Two of these wheels drive a 375 g toy robot over smooth floors, so 400,000 are needed a year. Measured outwards from the robot's middle, the bearing housing ends at 9.0 mm, the window that the wheel runs in ends at 15.8 mm, and a knurled steel axle 2.0 mm across ends at 14.3 mm. A soft tyre with a 17 mm bore, 22 mm outside and 5 mm wide, has to stay on while the wheel skids sideways, and one wheel may have to pass the drive's full 36 mN·m.

Two grips decide this wheel: axle to hub and rim to tyre. It occupies 9.2 to 15.2 mm, which leaves play on both sides.

The hub is 6 mm across with a blind 1.9 mm bore, 5.1 mm deep. The knurl bites about 0.05 mm a side, and the closed end, 0.9 mm thick, stops the axle, so every wheel lands at the same place. About 2 mm of plastic round the bore carries the hoop stress.

The rim is 17.4 mm, so the tyre is stretched by 0.4 mm. A shoulder 19.2 mm across on the inner side keeps it from creeping toward the housing.

Acetal is tough enough for a lasting press fit, and 400,000 a year calls for moulding. A solid wheel would sink and cool slowly, so hub and rim are joined by a 1.4 mm web with a hollow on each side. The gate sits in the middle of the hub's closed end: the melt spreads evenly and leaves no weld line beside the pressed bore.

The part in build123d (millimetres):

```python
"""Drive wheel. From its inner face: hub, web and a rim with a shoulder for the tyre."""

import math
from build123d import *

SHAFT_D = 2
KNURL_GRIP = 0.1
WHEEL_W = 6
RIM_D = 17
TYRE_SHOULDER = 1
TYRE_STRETCH = 0.2
HUB_D, BLIND_FLOOR = 6, 0.9  # the wheel is pressed on until the axle's end meets the bore's floor
CUT = Mode.SUBTRACT


def outline(corners, grow=0.0):
    """A face through corners (x, y) or (x, y, radius), grown all round."""
    spots = [Vector(p[0], p[1]) for p in corners]
    sense = math.copysign(1, sum(a.cross(b).Z for a, b in zip(spots, spots[1:] + spots[:1])))
    ends = []
    for k, spot in enumerate(spots):
        come, go = (spot - spots[k - 1]).normalized(), (spots[(k + 1) % len(spots)] - spot).normalized()
        turn = math.atan2(come.cross(go).Z, come.dot(go))
        out = Vector(come.Y + go.Y, -come.X - go.X).normalized() * sense
        spot += out * (grow / math.cos(turn / 2))
        if len(corners[k]) < 3 or not corners[k][2]:
            ends.append([spot])
            continue
        bulge = math.copysign(1, turn * sense)
        r = max(corners[k][2] + grow * bulge, 0.1)
        leg = r * math.tan(abs(turn) / 2)
        ends.append([spot - come * leg, spot - out * (bulge * r * (1 / math.cos(turn / 2) - 1)), spot + go * leg])
    edges = []
    for here, there in zip(ends, ends[1:] + ends[:1]):
        edges += [Edge.make_three_point_arc(*here)] if len(here) == 3 else []
        edges.append(Edge.make_line(here[-1], there[0]))
    return Face(Wire(edges))


def turned(profile, at=Plane.XY, side=0):
    """The profile (radius, height) turned about the plane's normal; with a side, only the half that lies on that side of Z = 0."""
    face = profile if isinstance(profile, Face) else outline(profile)
    across = Vector(0, 0, side).cross(at.z_dir) if side else at.x_dir
    drawn = Plane(at.origin, x_dir=across, z_dir=across.cross(at.z_dir)) * face
    return Solid.revolve(drawn, 180 if side else 360, Axis(at.origin, at.z_dir))


def blind_bore(d, mouth, floor):
    return turned([(0, mouth), (d / 2 + 0.2, mouth), (d / 2, mouth + math.copysign(0.3, floor - mouth)), (d / 2, floor), (0, floor)])


r, web, hub = RIM_D / 2 + TYRE_STRETCH, WHEEL_W / 2, HUB_D / 2
with BuildPart() as part:
    revolve(Plane.XZ * outline([(0, 0), (hub - 0.1, 0), (hub, web - 0.7), (r - 1.4, web - 0.7), (r - 1.3, 0.1), (r + 0.9, 0.1), (r + 0.9, TYRE_SHOULDER),
                                (r + 0.05, TYRE_SHOULDER), (r, WHEEL_W - 0.5),
                                (r - 0.3, WHEEL_W - 0.1), (r - 1.3, WHEEL_W - 0.1), (r - 1.4, web + 0.7), (hub, web + 0.7), (hub - 0.1, WHEEL_W), (0, WHEEL_W)]), Axis.Z)
    add(blind_bore(SHAFT_D - KNURL_GRIP, 0, WHEEL_W - BLIND_FLOOR), mode=CUT)

result = part.part
```
